Please design the bracket that holds a skirting band of 3 mm ABS round the foot of a robot. Datum: an M5 thread in the underside of a flat aluminium plate; "out" is away from the robot's middle. The plate's edge is 15 mm out. The band is a cone, curved to about 270 mm radius. Its inner face lies 19.5 mm out at the plate's underside and 14.3 mm out at 44 mm below it, and the band ends 55 mm below. It must come off with its brackets, from below, for wheel repairs. At one place a sensor with a 20 mm wide nut stands 27 mm inward and 26 mm to each side of the thread. If the robot runs into something, the band's foot may take the drives' full 126 N on one bracket. The floor is wet-mopped. Six a robot, 900 a year.

The band's face is curved in one direction and slanted in the other, and a bonded joint wants full contact. Sintered PA12 gives that face directly, with no tool and no harm from water.

The bracket has a foot under the plate, a pad 28 mm wide and 44 high that is glued to the band, and a gusset down each side, all 4 mm thick. The room between the gussets is 20 mm wide, so an M5 cap screw and its key go in from below. Pad and band then come off together.

The 126 N acts inward at the band's foot. At the pad's lower end, 11 mm above it, the moment is 1.4 N·m. The pad ends there, so the band carries this alone: 28 x 3 mm of ABS sees 33 MPa, and it yields at about 40. The foot's toe, 8 mm inward of the screw, bears on the plate under such a push and stays clear of the sensor's nut. The screw then pulls with 126 x 55 / 8 = 870 N, so the foot round its head is to be tested.

The part in CadQuery (millimetres):

```python
"""Hem bracket. From its screw under the chassis, with +x outward: a foot, a pad for the band's glue and two gussets."""

import cadquery as cq

WALL = 3
LAP_BOND = 0.05
HEM_Z = 57
BAND_Z = 15
BAND_R = 276
BAND_FOOT_R = 271


def band_form(inset=0):
    """The hem band's cone, which runs on past both its edges."""
    slope, run = (BAND_R - BAND_FOOT_R) / (HEM_Z - BAND_Z), 12
    low, high = BAND_Z - run, HEM_Z + 2 * run
    return (
        cq.Workplane("YZ")
        .polyline([
            (0, low),
            (BAND_FOOT_R - inset - run * slope, low),
            (BAND_R - inset + 2 * run * slope, high),
            (0, high),
        ])
        .close()
        .revolve(360, (0, 0), (0, 1))
    )


CHASSIS_Z = 70
HEM_SCREW_R = 255
HEM_BRACKET_W, HEM_BRACKET_H, HEM_BRACKET_T, HEM_BRACKET_TOE = 28, 44, 4, 8

t, reach = HEM_BRACKET_T, BAND_R - HEM_SCREW_R
outside, inside = (
    band_form(WALL + LAP_BOND + inset).translate((-HEM_SCREW_R, 0, -CHASSIS_Z)) for inset in (0, t)
)
room = (
    cq.Workplane("XY")
    .box(2 * reach, HEM_BRACKET_W - 2 * t, HEM_BRACKET_H)
    .translate((0, 0, -t - HEM_BRACKET_H / 2))
    .intersect(inside)
)
bracket = (
    cq.Workplane("XZ")
    .polyline([
        (-HEM_BRACKET_TOE, 0),
        (-HEM_BRACKET_TOE, -t),
        (HEM_BRACKET_TOE, -HEM_BRACKET_H),
        (reach, -HEM_BRACKET_H),
        (reach, 0),
    ])
    .close()
    .extrude(HEM_BRACKET_W / 2, both=True)
    .intersect(outside)
    .cut(room)
    .copyWorkplane(cq.Workplane("XY"))
    .pushPoints([(0, 0)])
    .hole(2 * 2.75, t)
)

result = bracket
```
